Inside a robot's base, four supports hold the upper deck plate above the castor beams. We need 400 a year.
- Each stands between two parallel faces 75 mm apart: the top of a 4 mm steel beam below and the underside of a 6 mm aluminium plate above.
- The beam has a 6.6 mm hole on the support's axis. The plate has a 7 mm hole, counterbored 12 mm wide and 3.5 mm deep from above.
- Load: the cabinet and its cargo, 94 kg, so about 230 N on each support.
- The deck plate is taken off for repairs, and the support should stay on the beam when it is.
- A bracket passes close by, and at one support the feet of two charging units lie closer still; keep within 12 mm of the axis.
- Indoors, dry.

Length matters here and strength hardly does. All four must match, or the deck plate rocks. A turned bar with both ends faced gives that directly, so the post is 20 mm bright 6061-T6 bar, 75 long.

At the tapped ends 286 mm² remain, and 230 N gives 0.8 MPa. The diameter instead gives a broad seat and 7 mm of wall round an M6 thread. It also stays 2 mm inside the 12 mm limit round the axis.

Each end has its own M6 thread, 14 deep and drilled 3 further, with solid metal between. The lower screw therefore keeps the post on the beam while the upper one is undone. A through bolt would let the post fall loose. Both rims have a 0.5 chamfer, so no burr lifts the post off its seat.

The part in OpenSCAD (millimetres):

```openscad
// Deck post.

$fn = 96;

PITCH = 1.0;  // M6
LEAD_IN = 0.5;
DECK_Z = 188;
SHELL_T = 3;
CASTOR_H = 100;
BEAM_T = 4;
BEAM_TOP = CASTOR_H + BEAM_T;
TOP_T = 6;
TOP_TOP = DECK_Z - SHELL_T;
TOP_Z = TOP_TOP - TOP_T;
POST_D = 20;
POST_L = TOP_Z - BEAM_TOP;
END_THREAD = 12;  // usable depth of the M6 threads, which are tapped 2 deeper
EPS = 0.01;

// Hole down from z = 0.
module hole(d, depth) {
    translate([0, 0, -depth])
        cylinder(d = d, h = depth + EPS);
}

// Tapped to depth, and drilled three pitches further.
module blind_thread(m, depth) {
    hole(m, depth);
    hole(m - PITCH, depth + 3 * PITCH);
}

// Half section through (diameter, z) points, revolved about z.
module turned(outline) {
    rotate_extrude()
        polygon([for (p = outline) [p[0] / 2, p[1]]]);
}

POST_OUTLINE = [
    [POST_D - 2 * LEAD_IN, 0],
    [POST_D, LEAD_IN],
    [POST_D, POST_L - LEAD_IN],
    [POST_D - 2 * LEAD_IN, POST_L]
];

module post() {
    difference() {
        turned(concat([[0, 0]], POST_OUTLINE, [[0, POST_L]]));
        rotate([180, 0, 0])
            blind_thread(6, END_THREAD + 2);
        translate([0, 0, POST_L])
            blind_thread(6, END_THREAD + 2);
    }
}

post();
```
